A 5 mm rubber guard hangs on the curved front rim of a mower deck, and its bolts alone would pull through it. Design the part that presses it to the rim, for 200 mowers a year. The rubber's outer face has a radius of 555 mm and spans 39 degrees each side of the middle. Measured down from the deck's top, it starts at 4 mm, and the rim behind it ends at 40 mm, where the rubber must be free to fold. Nine M6 button-head bolts, 9.2 degrees apart, pass through at 18 mm. Grass and stones strike it from the front.

The bolts stand 89 mm apart along the curve, too far for their heads to hold soft rubber between them. A continuous steel strip spreads the clamping from bolt to bolt.

It is 2 mm S235, laser cut with its nine 6.6 mm holes and then rolled to a 555 mm inside radius, so the bolts don't have to bend it into place. Black paint protects it from wet grass.

The strip is 26 mm high and centred on the bolts. It therefore reaches from 5 to 31 mm below the deck's top and stops 9 mm above the rim's edge, clear of the fold. It spans 38.5 degrees each side, slightly less than the rubber, so no steel corner sticks out past the guard.

The part in build123d (millimetres):

```python
"""Skirt strip."""

import math
from build123d import *

X, Y, Z = Vector(1, 0, 0), Vector(0, 1, 0), Vector(0, 0, 1)
CLEAR = {3: 3.4, 4: 4.5, 5: 5.5, 6: 6.6, 8: 9, 10: 11, 12: 13.5, 16: 17.5}  # clearance holes
MOUTH_R = 550
SKIRT_T = 5
SKIRT_BOLTS, SKIRT_STEP, SKIRT_BOLT_Z = 9, 9.2, -18
STRIP_T, STRIP_H, STRIP_HALF = 2, 26, 38.5


def at(point, z=Z, x=None):
    """A place whose z axis points along z."""
    return Location(Plane(point, x_dir=x or (Y if abs(Vector(z).X) > 0.9 else X), z_dir=z))


def polar(r, degrees):
    return r * math.cos(math.radians(degrees)), r * math.sin(math.radians(degrees))


def outline(points, radius=0):
    """A closed outline with rounded corners. A third number gives a corner a radius of its own."""
    with BuildSketch() as sketch:
        turn = sum(a[0] * b[1] - a[1] * b[0] for a, b in zip(points, points[1:] + points[:1]))
        Polygon(*[p[:2] for p in points[::1 if turn > 0 else -1]], align=None)
        for p in points:
            if r := p[2] if len(p) > 2 else radius:
                fillet(sketch.vertices().sort_by_distance((*p[:2], 0))[0], r)
    return sketch.sketch


def section(profile):
    """Half the section of a round piece, from (radius, z) points."""
    return Plane.XZ * outline(profile)


SKIRT_ANGLES = [(k - (SKIRT_BOLTS - 1) / 2) * SKIRT_STEP for k in range(SKIRT_BOLTS)]


def band(d, t, top, height, half):
    """A strip rolled to an inside diameter d, over half degrees each side of +x."""
    with BuildPart() as strip:
        revolve(Rot(0, 0, -half) * section([(d / 2, top), (d / 2 + t, top), (d / 2 + t, top - height), (d / 2, top - height)]), Axis.Z, 2 * half)
    return strip.part


def skirt_places(d):
    return [at((*polar(d / 2, a), SKIRT_BOLT_Z), polar(1, a), Z) for a in SKIRT_ANGLES]


with BuildPart() as strip:
    add(band(2 * (MOUTH_R + SKIRT_T), STRIP_T, SKIRT_BOLT_Z + STRIP_H / 2, STRIP_H, STRIP_HALF))
    with Locations(*skirt_places(2 * (MOUTH_R + SKIRT_T))):
        Cylinder(CLEAR[6] / 2, 4 * STRIP_T, mode=Mode.SUBTRACT)

result = strip.part
```
